The robot's eyes are its character: large, bulging, and movable by a child's finger in any direction. Design the eyeball with whatever carries it, 200,000 a year.

A soft socket on each side of the head holds it. From the socket's centre, measured outward: it grips a 6.6 mm ball behind a 5.5 mm mouth, the mouth flares to 6.3 mm at 2.4 mm, and the socket's flange, 14 mm across, ends at 2.7 mm. The eye should tilt at least 30° from the socket's axis without touching the flange, and turn all round. Friction in the socket is up to 15 N·mm.

The eye's flat front is a separate disc, cemented on, with a spigot 14.5 mm across and 2.5 mm long. The eye should be light, so that it stays where it is put.

It has to be light and easy to cement, so it is a hollow ABS cup with a 1.4 mm wall, on a stalk that ends in the 6.6 mm ball. All of it is one moulding, parted along the stalk, with the core forming the inside of the cup.

The stalk is a compromise. At 2.8 mm it tilts about 32° before it meets the socket's mouth; at 3.5 mm it would stop near 25°. Friction of 15 N·mm bends it to 15 / 2.16 = 7 MPa, which is low, but it is still the part most likely to snap in a fall.

The cup is 17.6 mm across and 11.5 mm deep, with a rounded back. Its middle stands 14 mm from the ball. At 30° of tilt it then just clears the flange, whichever way it is turned; at 13 mm it would rub. The opening is 14.8 mm across, which gives the disc's spigot 0.3 mm of play.

The part in build123d (millimetres):

```python
"""Eye. The ball is at the origin, the stalk runs along +X, and the cup opens toward +Z."""

import math
from build123d import *

DRAFT = 0.6
EYE, EYE_DEEP, EYE_SIDE, EYE_WALL = 17.6, 11.5, 3.6, 1.4
LID_SKIRT = 2.5
STALK, STALK_REACH = 2.8, 14
BALL = 6.6


def tan(degrees):
    return math.tan(math.radians(degrees))


r, inner, dome = EYE / 2, EYE / 2 - EYE_WALL, EYE_DEEP - EYE_SIDE
brim = r - EYE_SIDE * tan(DRAFT)
with BuildPart() as part:
    with BuildSketch(Plane.XZ.shift_origin((STALK_REACH, 0, 0))):
        with BuildLine():
            Polyline((r, 0), (brim, EYE_SIDE - 0.3), (brim - 0.3, EYE_SIDE), (inner + 0.3, EYE_SIDE), (inner, EYE_SIDE - 0.3), (inner, EYE_SIDE - LID_SKIRT - 0.3), (inner - 0.1, 0))
            EllipticalCenterArc((0, 0), inner - 0.1, dome - EYE_WALL, start_angle=270, arc_size=90)
            EllipticalCenterArc((0, 0), r, dome, start_angle=270, arc_size=90)
            Line((0, -dome), (0, EYE_WALL - dome))
        make_face()
    revolve(axis=Axis((STALK_REACH, 0, 0), (0, 0, 1)))
    with BuildSketch(Plane.YZ):
        Circle(STALK / 2)
    extrude(amount=STALK_REACH - r + EYE_WALL / 2)
    Sphere(BALL / 2, rotation=(0, 90, 0))

result = part.part
```
